Joining a PFA tube of 19.05 × 15.88 mm to a valve body calls for an insert that seals on both, in acids and pure water at up to 120 °C and 0.5 MPa, with no rubber. Distances are from the valve's centre. The body has a 22.6 mm socket, which widens to 22.9 mm at 40.5 and flares to 23.8 mm at its mouth at 45, and at its bottom a ring groove with its floor at 19. The groove's inner wall is 19.28 mm across up to 22, then slopes at 45° to a flat lip at 23 round the 15.9 mm passage; its outer wall narrows inward from 22.6 mm at 23.5, at 12° a side. A union nut with a 19.4 mm hole pushes along the tube from outside; its M32 × 2 thread leaves 29.8 mm of room inside. 20,000 pieces a year.

Two seals are needed, and both come from wedging, so the sleeve is PFA like the tube and has no separate gasket.

Its tail is 2.8 mm long, with a 12° taper outside. Pushed in by hand it stops 1 mm short of home; the nut drives it that last 1 mm, which adds 0.43 mm of grip on the diameter to the 0.08 mm on the groove's inner wall, about 0.5 mm in all. A 45° step inside the tail then meets the body's lip, so little liquid can lodge there.

The tube goes over a 17.2 mm nose and a 22.2 mm bulge onto a 19.2 mm neck, up to the 22.4 mm collar. Its 15.88 mm bore is too narrow to start over the nose, so the tube's end is first warmed and widened on a flaring tool. The nut catches the swollen tube, so a pull tightens the hold on the tube; it also eases the tail, which only the nut keeps home. The bore is 15.9 mm at its narrowest, level with the tube.

It is injection moulded. Two slides form only the collar, the neck and the slope from neck to bulge, so no seam crosses the sealing nose or tail.

CAD program (FreeCAD, mm):

```python
"""Sleeve. z = 0 is where the tail meets the collar, 22 mm from the valve's centre once home; +z points out along the tube."""

from math import radians, tan
import FreeCAD as App
import Part
from FreeCAD import Vector

DRAFT = 0.5
PLAY = 0.2  # on the diameter, off the shaft
TUBE_BORE = 15.9
SOCKET_D = 22.6
TAIL_W = 1.7
TAIL_L = 2.8
TAIL_TAPER = 12
LIP = 1
SLEEVE_L, COLLAR_L, NECK_D, NECK_END, BULGE_D, BULGE_AT, NOSE_D = 29, 8, 19.2, 19, 22.2, 24.5, 17.2


def lean(height, angle=DRAFT):
    return height * tan(radians(angle))


bore, socket, tail, neck = TUBE_BORE / 2, SOCKET_D / 2, SOCKET_D / 2 - TAIL_W, NECK_D / 2
collar = socket - PLAY / 2
points = [(tail, -TAIL_L), (collar - lean(TAIL_L, TAIL_TAPER), -TAIL_L), (collar, 0), (collar, COLLAR_L), (neck, COLLAR_L),
          (neck, NECK_END), (BULGE_D / 2, BULGE_AT), (NOSE_D / 2, SLEEVE_L), (bore + lean(SLEEVE_L - NECK_END), SLEEVE_L),
          (bore, NECK_END), (bore + lean(NECK_END - LIP), LIP), (tail - LIP, LIP), (tail, 0)]
profile = Part.Face(Part.makePolygon([Vector(r, 0, z) for r, z in points + points[:1]]))
sleeve = profile.revolve(Vector(0, 0, 0), Vector(0, 0, 1), 360)

result = sleeve
Part.show(result)
```
